- Joins an oven door to the upright pin on which it swivels; one sits at the top of the door, one at the bottom.
- Datum: the seat on the door, taken as the outer face of a 0.5 shim ring, and the axis of an M8 stud that stands 10.6 out of it.
- Pin: 7.92 across, upright, its axis 23.6 from the seat and crossing the stud's axis.
- Bearing: a washer lies under the lower lug, against its flat, 7.9 from the stud's axis along the pin. It carries the door, about 80 N. The upper lug has no washer, but 1.5 of play above it.
- Load: 2 kN from pin to seat when the door is clamped.
- Once tight on the stud, the pin hole must stand upright. Shim rings from 0.3 to 0.9 are at hand.
- Hot door, indoor air.
- 800 a year, top and bottom interchangeable.

A plain block does this, so I saw it from 25.4 x 15.9 mm S235 bar, 35 long. The bar's 15.9 thickness, centred on the stud, puts both flats 7.9 from its axis. The washer can bear on either, and one lug serves top and bottom.

The seat has a blind M8 thread, 12 deep, for the 10.6 of stud. Its drill point ends about 1.8 mm short of the 8 mm cross hole for the pin. Beyond the pin 7.4 mm of metal remains.

Strength isn't critical. The clamped pin pushes towards the seat, across the end of the 6.8 mm drilled hole. Counting only the other 9.1 mm of its length in the lug, it bears with 2,000 / (7.92 x 9.1) = 28 MPa. The bar is chosen for its flats and for room round the thread.

The lug is the same after half a turn, which on M8 is 0.625 mm of travel. The shims span 0.6, and a few degrees of extra tightening take up the rest, so it can always be tightened with the hole upright. It is zinc plated.

CAD program (build123d, mm):

```python
"""Door lug. The seat is at z = 0, centred on the stud's axis, and the lug runs down from it; the pin, upright on the oven, lies along Y."""

from build123d import *

COVER_T = 0.91
DOOR_Y = 18
BOSS_H = 47
SHIM_T = 0.5
LUG_Y = DOOR_Y - BOSS_H - COVER_T - SHIM_T
PIVOT_Y = -54
BAR_W = 25.4
LUG_T, LUG_L, LUG_THREAD = 15.875, 35, 12
PIN_HOLE = 8
DOWN = (Align.CENTER, Align.CENTER, Align.MAX)
CUT = Mode.SUBTRACT


def tapped_hole(d, pitch, depth):
    """A blind thread below z = 0, drilled three pitches deeper."""
    core, floor = round(d - pitch, 1) / 2, depth + 3 * pitch
    with BuildPart() as hole:
        with BuildSketch(Plane.XZ):
            Polygon((0, 0), (0, -floor - 0.6 * core), (core, -floor), (core, -depth), (d / 2, -depth), (d / 2, 0), align=None)
        revolve()
    return hole.part


with BuildPart() as lug:
    Box(BAR_W, LUG_T, LUG_L, align=DOWN)
    with Locations(Location((0, 0, PIVOT_Y - LUG_Y), (90, 0, 0))):
        Hole(PIN_HOLE / 2)
    add(tapped_hole(8, 1.25, LUG_THREAD), mode=CUT)

result = lug.part
```
